Inside a desk lamp's shade, something must carry the lamp holder on the shade's axis from the one point where the shade is clamped to the neck.

Datum: the shade's axis, and the plane of the holder's back face, which is square to it.

- Clamping point: a flat on the shade's inside, centred 36.9 mm from the axis and 9.4 mm below the datum plane. It slopes at 56° to that plane. An M10 nipple comes through it at right angles, and an 18 mm washer and nut press this part against it.
- Holder: 17 mm across, below the plane, held from below by two M3 screws 6 mm either side of the axis, in line with the clamping point. No spanner can reach their ends.
- Load: holder, reflector, glass and capsule, about 0.7 N, in warm air. Changing the capsule adds a push or pull by hand along the axis, some 20 N.
- Yearly need: 20,000.

Two flat seats at a fixed angle make this a strip with one bend: 1 mm galvanised S320GD+Z steel from a progressive die. The zinc protects it in the warm shade without painting.

The strip is 16 mm wide. Its sloping leg lies on the shade's flat, with a round end about the 10.2 mm nipple hole. The hole's centre is 12 mm from the bend's corner, so the 18 mm washer stays clear of the bend, and the punched hole isn't pulled out of shape.

The level leg reaches 12 mm past the shade's axis. Two 4.2 mm holes, 12 mm apart, take M3 clinch nuts, so the screws need no spanner. The bend's inner radius is one thickness.

The weight does little: 0.7 N at 36 mm over a section modulus of 2.7 mm³ gives about 9 MPa. Changing the capsule does far more: 20 N at 31 mm, the distance from the axis to the washer's edge, gives about 230 MPa. That load chooses the steel. The commoner DX51D has no guaranteed yield point, so a strip of it may stay bent; S320GD+Z yields at 320 MPa or more, and springs back. It also springs back more in the die, which must overbend it to suit. The free corners are rounded to 2 mm to spare fingers and leads.

CAD program (FreeCAD, mm):

```python
"""Bracket, of galvanised steel S320GD+Z. The origin is on the shade's axis, on the face that carries the lamp holder."""

from math import cos, radians, sin, tan
import FreeCAD as App
import Part
from FreeCAD import Vector

NIPPLE_HOLE_D = 10.2
SHADE_T = 1
SEAT, SEAT_TILT = (37.7, 62), 34  # the clamping flat, on the shade's outside: radius and height above the shade's mouth; angle to the axis
BRACKET_T, BRACKET_W, BRACKET_RISE, BRACKET_END, BRACKET_R, CLINCH_HOLE_D = 1, 16, 12, 12, 1, 4.2
HOLDER_SCREWS = 12


def polar(r, angle):
    return r * cos(radians(angle)), r * sin(radians(angle))


def nearest_edge(shape, x, y, z):
    return min(shape.Edges, key=lambda edge: edge.CenterOfMass.distanceToPoint(Vector(x, y, z)))


BRACKET_X = -SEAT[0] + (SHADE_T + BRACKET_T) * cos(radians(SEAT_TILT)) + BRACKET_RISE * sin(radians(SEAT_TILT))

slope, t = 90 - SEAT_TILT, BRACKET_T
along, normal = polar(1, slope), polar(1, slope + 90)
inside, outside = (BRACKET_X, 0), (BRACKET_X - t * tan(radians(slope / 2)), t)
end = (BRACKET_X - BRACKET_RISE * along[0], -BRACKET_RISE * along[1])
leg = App.Placement(Vector(end[0], 0, end[1]), App.Rotation(Vector(0, 1, 0), -slope))

profile = [
    (BRACKET_END, 0),
    (BRACKET_END, t),
    outside,
    (end[0] + t * normal[0], end[1] + t * normal[1]),
    end,
    inside,
]
wire = Part.makePolygon([Vector(x, -BRACKET_W / 2, z) for x, z in profile + profile[:1]])
bracket = Part.Face(wire).extrude(Vector(0, BRACKET_W, 0))
bracket = bracket.makeFillet(BRACKET_R + t, [nearest_edge(bracket, outside[0], 0, outside[1])])
bracket = bracket.makeFillet(BRACKET_R, [nearest_edge(bracket, inside[0], 0, inside[1])])
bracket = bracket.makeFillet(2, [nearest_edge(bracket, BRACKET_END, y, t / 2) for y in (-BRACKET_W / 2, BRACKET_W / 2)])

leg_end = Part.makeCylinder(BRACKET_W / 2, t)
leg_end.Placement = leg
nipple_hole = Part.makeCylinder(NIPPLE_HOLE_D / 2, t)
nipple_hole.Placement = leg
bracket = bracket.fuse(leg_end).removeSplitter().cut(nipple_hole)
for x in (-HOLDER_SCREWS / 2, HOLDER_SCREWS / 2):
    bracket = bracket.cut(Part.makeCylinder(CLINCH_HOLE_D / 2, t, Vector(x, 0, 0)))

result = bracket
Part.show(result)
```
